Three wired contacts sit in a hard housing that will be buried in soft plastic. We need the piece that shuts the housing's rear against the melt and backs up the contacts. Datum: centre of the female end's shoulder, y toward the cord.

The housing ends at y = 13. Its pockets, centred at (±6, 4) and (0, -4), the right one turned 180°, are 8.04 x 5.24 mm there and narrow 0.5° a side going forward. In each pocket, the contact's channel ends at y = 1 and is 2.5 mm high inside. Its crimp lies right of x = 0.85 from y = 3 to 7. A 2.9 mm core leaves at x = 3.35, partly in a 2.7 mm groove in the housing. The contacts are already crimped on, so cores cannot be threaded.

Each contact pushes back with 20 N. The soft grip behind narrows to 19 x 16 mm at y = 21.5 and needs stiffening to about y = 26, clear of the cores near the axis. Live parts call for V-0. 200,000 a year.

V-0 PBT with 30% glass, injection moulded, gives stiff posts and plugs that hold their size.

A 1.5 mm plate carries three plugs, 0.06 mm larger than the pockets. They seal over 2 mm, after a 0.4 mm lead-in. Each has a 2.7 mm hole that breaks out at its side. The mouth is about 2.3 mm, so a 2.9 mm core snaps in sideways after crimping, and the housing's groove closes the rest. The squeeze on the insulation makes the seal.

From each plug a post, 4 mm wide, passes beside the crimp and stops at y = 1.1, 0.1 mm behind the contact. A tongue, 2.8 x 2.4 mm and 3.5 mm long, enters the channel and keeps the contact in line while the housing is pushed on.

Two arms run back from the plate to y = 26 on either side of the cores. They taper from about 5 to 2 mm wide to stay inside the narrowing grip.

The model, in FreeCAD:

```python
"""Cap. Three plugs on a plate seal the pockets. The cores clip into them from the side, after crimping; each post carries a contact on its tongue."""

import math
import FreeCAD as App
import Part
from FreeCAD import Vector

EARTH_OFFSET = 8
NOSE_L = 20.5
POCKET_PITCH = 12  # the outer walls of the contacts' pockets are in line with the slots in the housing's front, where the mating pins enter
POCKETS = [(-POCKET_PITCH / 2, EARTH_OFFSET / 2, 0), (POCKET_PITCH / 2, EARTH_OFFSET / 2, 180),
           (0, -EARTH_OFFSET / 2, 0)]  # x, z, roll; earth last
DRAFT = 0.5
SKIN = 1.5  # PVC over the front of the housing
STRIP_T = 0.8
BOX_H = 4.1
BOX_END = 1
CRIMP_END = 7
CASE_END = 13
FRONT_WALL, POCKET_W, POCKET_H, POCKET_R = 1.2, 7.5, 4.7, 0.4  # at the pocket's floor
CAP_T, CAP_RIM, SEAL_L, LEAD_IN = 1.5, 1, 2, 0.4
ARM_X, ARM_Z, ARM_T, ARM_END, ARM_W = 4.5, -0.4, 1.8, 26, (5.5, 2)
POST_W, TONGUE_W, TONGUE_L, PLAY = 4, 2.8, 3.5, 0.1
PRESS_FIT = 0.06
GLAND_D, GLAND_X = 2.7, 3.35  # cap and housing close this hole on a core's insulation
POCKET_Y, CAP_END = SKIN + FRONT_WALL - NOSE_L, CASE_END + CAP_T


def at_pockets(shape, y, offset=0):
    """Copies of a shape at y: one per pocket, each moved by offset toward its crimp."""
    return [shape.translated(Vector(x + offset * math.cos(math.radians(roll)), y, z)) for x, z, roll in POCKETS]


def rounded(width, height, radius, length):
    """A block with round corners. It narrows from y = 0 toward the front."""
    inset = drafted(length)
    x, z = width / 2 - radius, height / 2 - radius
    end_r = radius - inset
    wide = Part.makeWedge(-x - end_r, -length, -z, -z, -x - radius,
                          x + end_r, 0, z, z, x + radius)
    tall = Part.makeWedge(-x, -length, -z - end_r, -z - radius, -x,
                          x, 0, z + end_r, z + radius, x)
    quarter = Part.makeCone(radius, end_r, length, Vector(0, 0, 0), Vector(0, 0, 1), 90)
    quarter = quarter.rotated(Vector(0, 0, 0), Vector(1, 0, 0), 90)
    corners = [
        quarter.rotated(Vector(0, 0, 0), Vector(0, 1, 0), angle).translated(Vector(cx, 0, cz))
        for angle, cx, cz in ((0, x, z), (90, x, -z), (180, -x, -z), (270, -x, z))
    ]
    return wide.multiFuse([tall] + corners).removeSplitter()


def lead_in(block):
    """Chamfer the front end of a block."""
    front = min(block.Faces, key=lambda face: face.CenterOfMass.y)
    return block.makeChamfer(LEAD_IN, front.Edges)


def drafted(length):
    return length * math.tan(math.radians(DRAFT))


def arms():
    """They reach back beside the cores, stiffen the grip and thin its PVC."""
    (root, tip), length = ARM_W, ARM_END - CASE_END
    sections = []
    for y, width, inset in ((CASE_END, root, 0), (ARM_END, tip, drafted(length))):
        x1, x2 = ARM_X + inset, ARM_X + inset + width
        z1, z2 = ARM_Z - ARM_T / 2 + inset, ARM_Z + ARM_T / 2 - inset
        sections.append(Part.makePolygon([
            Vector(x1, y, z1), Vector(x2, y, z1), Vector(x2, y, z2), Vector(x1, y, z2), Vector(x1, y, z1),
        ]))
    arm = Part.makeLoft(sections, True)
    return [arm, arm.mirror(Vector(0, 0, 0), Vector(1, 0, 0))]


def pocket_mouth(fit=0):
    """Width, height and corner of a pocket at the housing's rear."""
    grown = 2 * drafted(CASE_END - POCKET_Y) + fit
    return POCKET_W + grown, POCKET_H + grown, POCKET_R + grown / 2


def glands():
    """The cores' way out of the pockets, partly in the cap and partly in the housing's wall."""
    gland = Part.makeCylinder(GLAND_D / 2, CAP_END - CRIMP_END, Vector(0, 0, 0), Vector(0, -1, 0))
    return at_pockets(gland, CAP_END, GLAND_X)


w, h, r = pocket_mouth()
post_x = (POST_W + PLAY - w) / 2

rim_w, rim_h = w + CAP_RIM, h + 2 * CAP_RIM
rim = Part.makeBox(rim_w, CAP_T, rim_h, Vector(-rim_w / 2, 0, -rim_h / 2))
rim = rim.makeFillet(CAP_RIM, [edge for edge in rim.Edges if edge.BoundBox.YLength > CAP_T / 2])
rims = at_pockets(rim, CASE_END, -CAP_RIM / 2)

plate_w, plate_h = POCKET_PITCH + w + 2 * CAP_RIM, EARTH_OFFSET - h
plate = Part.makeBox(plate_w, CAP_T, plate_h, Vector(-plate_w / 2, CASE_END, -plate_h / 2))

plug = lead_in(rounded(*pocket_mouth(PRESS_FIT), SEAL_L + LEAD_IN))
plugs = at_pockets(plug, CASE_END)

post = lead_in(rounded(POST_W, h - PLAY, r, CASE_END - BOX_END - PLAY))
posts = at_pockets(post, CASE_END, post_x)

tongue = rounded(TONGUE_W, BOX_H - 2 * STRIP_T - PLAY, r, TONGUE_L)
tongues = at_pockets(tongue, BOX_END + PLAY, post_x)

result = plate.multiFuse(rims + arms() + plugs + posts + tongues).cut(glands()).removeSplitter()
Part.show(result)
```
